- One of two plates that hang a crawler's camera deck on its scissor lift.
- Datum: the rear pivot, a bush pressed into a 10 mm hole. Sizes in mm, ahead and up.
- Front roller, 10 mm: travels from 332 to 247 ahead, level with the pivot, and pushes up with about 400 N at worst.
- Deck housing: flat flank from 152 to 359 ahead, 11 to 35 up. M4 threads at 161 and 350 ahead, 17 and 27 up; also at 264 and 294, 17 up, with a 4 mm dowel at 279.
- Folded, a 13 mm screw head at 166 ahead, 11.5 down, stands in the plate's plane. Other rollers reach up to 15.5 down.
- Sheet cowl outside: M3 screws at 141 ahead, 29.5 up, and at 8 behind, 16 up.
- Sewage spray. 480 a year.

All the joints lie in one plane, so a flat 3 mm plate of 304 is enough. It is cut by laser, with the pivot and dowel holes reamed and the cowl's M3 threads cut afterwards. The same plate fits left and right.

The slot for the roller is 10.2 mm wide and runs 1 mm past its travel at each end. Above it only a strip 5.9 mm deep remains below the housing. The roller pushes up on this strip, which would stand free over the slot's whole length of 97 mm. An ear therefore rises from it to the two middle screws and the dowel, and the longest free piece is 44 mm.

The lower edge runs 11 mm below the pivot, clear of the rollers underneath. A notch 9 mm high lets the screw head in when the lift folds. Two windows open the rear half.

The part in build123d (millimetres):

```python
"""Side plate. Carries the upper housing: a slot for the front roller, the rear pivot, and two windows. X runs rearward and Y up; the rear pivot is at (150, 213)."""

import math
from build123d import *

CLEAR = {1.6: 1.8, 2: 2.4, 2.5: 2.9, 3: 3.4, 4: 4.5, 5: 5.5, 6: 6.6}  # ISO 273 medium
DOWEL_D = 4
DOWEL_HOLE = DOWEL_D + 0.05
PIN_FRONT, PIN_REAR, PIN_LOW, PIN_HIGH, LIFT_STROKE = -182, 150, 190, 213, 200
LINK_L = math.hypot(PIN_REAR - PIN_FRONT, PIN_HIGH - PIN_LOW)
SLIDER_TRAVEL = PIN_REAR - PIN_FRONT - math.sqrt(LINK_L**2 - (PIN_HIGH - PIN_LOW + LIFT_STROKE) ** 2)
CROSS_Y = (PIN_FRONT + PIN_REAR) / 2
BUSH_D = 10
SLOT_W = 10.2
OVERRUN = 1
DECK_FRONT = -209
DECK_BOTTOM = 224
PLATE_T, PLATE_BOTTOM = 3, 202
PLATE_SCREWS = [(y, z) for y in (-200, -11) for z in (230, 240)]
EAR_Y, EAR_Z, EAR_PITCH, EAR_TOP, EAR_W = -129, 230, 30, 235, (76, 44)  # an ear ties the strip over the roller's slot to the upper housing
EAR_SCREWS = [(EAR_Y + s * EAR_PITCH / 2, EAR_Z) for s in (-1, 1)]
COWL_REAR = 167
COWL_SCREWS = [(9, 242.5), (158, 229)]


def outline(points, plane=Plane.XY):
    """A closed outline; a third number rounds that corner, or chamfers it if negative."""
    corners = []
    for before, point, after in zip(points[-1:] + points[:-1], points, points[1:] + points[:1]):
        p, size = Vector(*point[:2]), point[2] if len(point) > 2 else 0
        a, b = (Vector(*before[:2]) - p).normalized(), (Vector(*after[:2]) - p).normalized()
        half = math.radians(a.get_angle(b)) / 2
        if size > 0:
            corners.append([p + a * (size / math.tan(half)), p + (a + b).normalized() * (size / math.sin(half) - size), p + b * (size / math.tan(half))])
        else:
            corners.append([p - a * size, p - b * size] if size else [p])
    edges = []
    for corner, following in zip(corners, corners[1:] + corners[:1]):
        if len(corner) > 1:
            edges.append(Edge.make_three_point_arc(*corner) if len(corner) == 3 else Edge.make_line(*corner))
        if (following[0] - corner[-1]).length > 1e-6:
            edges.append(Edge.make_line(corner[-1], following[0]))
    return plane * Face(Wire(edges))


def mirrored(half):
    return half + [(-p[0], *p[1:]) for p in half[::-1]]


ear = [(EAR_Y + x, *rest) for x, *rest in mirrored([(EAR_W[0] / 2, DECK_BOTTOM, 6), (EAR_W[1] / 2, EAR_TOP, 10)])]
with BuildPart() as plate:
    with BuildSketch():
        add(outline([(DECK_FRONT + 1, PLATE_BOTTOM, 2), (CROSS_Y - 11, PLATE_BOTTOM, 1), (CROSS_Y - 6, PLATE_BOTTOM + 9, 6), (CROSS_Y + 6, PLATE_BOTTOM + 9, 6), (CROSS_Y + 11, PLATE_BOTTOM, 1),
                     (COWL_REAR - 2, PLATE_BOTTOM, 11), (COWL_REAR - 2, 236, 4), (100, 236, 20), (16, 247, 6), (-14, 246, 4), (-40, DECK_BOTTOM, 6), *ear, (-196, 246, 4), (DECK_FRONT + 1, 246, 2)]))
        add(outline([(0, 208, 3), (42, 208, 3), (42, 229, 3), (0, 232, 3)]), mode=Mode.SUBTRACT)
        add(outline([(46, 208, 3), (85, 208, 3), (85, 220, 3), (46, 228, 3)]), mode=Mode.SUBTRACT)
        with Locations((PIN_FRONT + SLIDER_TRAVEL / 2, PIN_HIGH)):
            SlotCenterToCenter(SLIDER_TRAVEL + 2 * OVERRUN, SLOT_W, mode=Mode.SUBTRACT)
        for spots, d in (([(PIN_REAR, PIN_HIGH)], BUSH_D), (PLATE_SCREWS + EAR_SCREWS, CLEAR[4]), ([(EAR_Y, EAR_Z)], DOWEL_HOLE), (COWL_SCREWS, 3)):
            with Locations(*spots):
                Circle(d / 2, mode=Mode.SUBTRACT)
    extrude(amount=PLATE_T)

result = plate.part
```
